A small toy truck has four spring shocks. This part is the upper end of one: it hangs the shock on the chassis and shuts in its spring. Datum: centre of the chassis ball, z down the shock, y along the ball's screw.

- Ball: 6.4 mm, between a 7.6 mm flange and an 8 mm washer that stand 4.7 mm apart. The shock swings round y and tilts 6° sideways.
- Tube: 7.3 mm outside, upper end at z = 8, with a 1.35 mm cross hole along y at z = 12.5 for a 1.7 x 10 mm thread-forming screw.
- Spring: 9 mm outside, 0.6 mm wire, round the tube, its upper end at z = 17. It pushes with up to 2.1 N.
- When the shock bottoms in a fall, the tube's end strikes upward.
- Visible, and the same colour as the tube.
- 240,000 a year.

The blow from a bottomed shock should not hang on a 1.7 mm screw. The socket therefore has a floor at z = 8 on which the tube's end stands, and the screw only keeps cap and tube together.

ABS takes colour well and moulds crisply. The eye's bore and the screw hole both run along y, so the mould opens that way, parted across the eye. One slide forms the 7.4 mm socket.

The collar is 10 mm across, which leaves a 1.3 mm wall and an end face wide enough for the 9 mm spring. The eye has a 6.6 mm bore, too small for flange or washer to pass. It is 3.3 mm wide in a 4.7 mm gap, and that leaves more than the 6° of tilt it needs.

A 2.4 mm web joins eye and collar. A small round pad gives the screw head a flat seat. The near hole clears the thread, and the tube's two walls take it. The far wall of the collar, from y = -3.7 to -5, gets little more than the screw's tapered point, which is 1.4 mm long and ends at y = -4.9.

The model, in build123d:

```python
"""Shock cap."""

import math
from build123d import *

DRAFT = 1.0
LEAD_IN = 0.3
PILOT_17 = 1.35
CLEAR_17 = 1.9
COLLAR_D = 10
SHOCK_TUBE_D = 7.3
TUBE_TOP = 8
CROSS_SCREW_S = 12.5
COLLAR_END = 17
EYE_BORE = 6.6
EYE_D = 9.4
EYE_T = 3.3
PLAN = Plane.XY
SIDE = Plane.XZ
CORES = []  # every pocket and hole that has been cut, with the way it opens: the steel of its mould


def outline(points, r=0):
    area = sum(a[0] * b[1] - b[0] * a[1] for a, b in zip(points, [*points[1:], points[0]]))
    with BuildSketch() as sketch:
        Polygon(*(points if area > 0 else points[::-1]), align=None)
        if r:
            fillet(sketch.vertices(), r)
    return sketch.sketch


def discs(d, *spots):
    with BuildSketch() as sketch:
        with Locations(*(spots or [(0, 0)])):
            Circle(d / 2)
    return sketch.sketch


def drafted(sketch, a, b, on=PLAN, draft=DRAFT, edge=0):
    """The sketch at height a, extruded to b: it narrows by the draft, and its far edge is rounded."""
    a, b = (-a, -b) if on is SIDE else (a, b)
    solids = []
    for face in sketch.faces():
        face = face if face.normal_at().Z > 0 else -face
        solid = Solid.extrude_taper(face, (0, 0, abs(b - a)), draft) if draft else Solid.extrude(face, (0, 0, abs(b - a)))
        if edge:
            solid = solid.fillet(edge, solid.faces().sort_by(Axis.Z)[-1].edges())
        solids.append(on.offset(a).location * (solid if b > a else solid.mirror(Plane.XY)))
    return solids


def revolved(profile, at=(0, 0), on=PLAN):
    """A profile of (radius, height), turned about the normal through at."""
    face = Face(Wire.make_polygon([(r, 0, -h if on is SIDE else h) for r, h in profile]))
    return on.location * Pos(*at) * Solid.revolve(face, 360, Axis.Z)


def cut(solids, a, b, on=PLAN):
    """Takes away solids that open at height a."""
    CORES.extend((solid, on.z_dir * math.copysign(1, b - a if on is SIDE else a - b)) for solid in solids)
    add(solids, mode=Mode.SUBTRACT)


def pad(sketch, a, b, on=PLAN, draft=DRAFT, edge=0):
    add(drafted(sketch, a, b, on, draft, edge))


def turned(profile, at=(0, 0), on=PLAN):
    add(revolved(profile, at, on))


def bore(d, spots, mouth, floor, on=PLAN, lead=LEAD_IN):
    """Holes with a lead-in at the mouth."""
    entry = [(d / 2 + lead, mouth), (d / 2, mouth + math.copysign(lead, floor - mouth))] if lead else [(d / 2, mouth)]
    cut([revolved([(0, mouth), *entry, (d / 2, floor), (0, floor)], at, on) for at in spots], mouth, floor, on)


ORIGIN = [(0, 0)]


def eye(at, on=PLAN):
    """A ring that swivels on a pivot ball."""
    inner, outer, half = EYE_BORE / 2, EYE_D / 2, EYE_T / 2
    turned([(0, -half), (inner, -half), (outer - 0.4, -half + 0.35), (outer, -half + 0.8), (outer, half - 0.8), (outer - 0.4, half - 0.35), (inner, half), (0, half)], at, on)
    bore(EYE_BORE, [at], half, -half, on, 0)


r = COLLAR_D / 2
with BuildPart() as cap:
    eye((0, 0), SIDE)
    turned([(0, 4.2), (1.1, 4.2), (1.5, 5.3), (r - 1, 6.3), (r, 7.5), (r, COLLAR_END - 0.2), (r - 0.4, COLLAR_END), (0, COLLAR_END)])
    pad(outline([(-2.3, 3.7), (2.3, 3.7), (3.4, 6.4), (-3.4, 6.4)]), -1.2, 1.2, SIDE, 0)
    pad(discs(3.8, (0, CROSS_SCREW_S)), r - 1, r + 0.1, SIDE, 0)
    bore(SHOCK_TUBE_D + 0.1, ORIGIN, COLLAR_END, TUBE_TOP, lead=0.2)
    bore(CLEAR_17, [(0, CROSS_SCREW_S)], r + 0.1, 0, SIDE, 0)
    bore(PILOT_17, [(0, CROSS_SCREW_S)], -r, 0, SIDE, 0)

result = cap.part
```
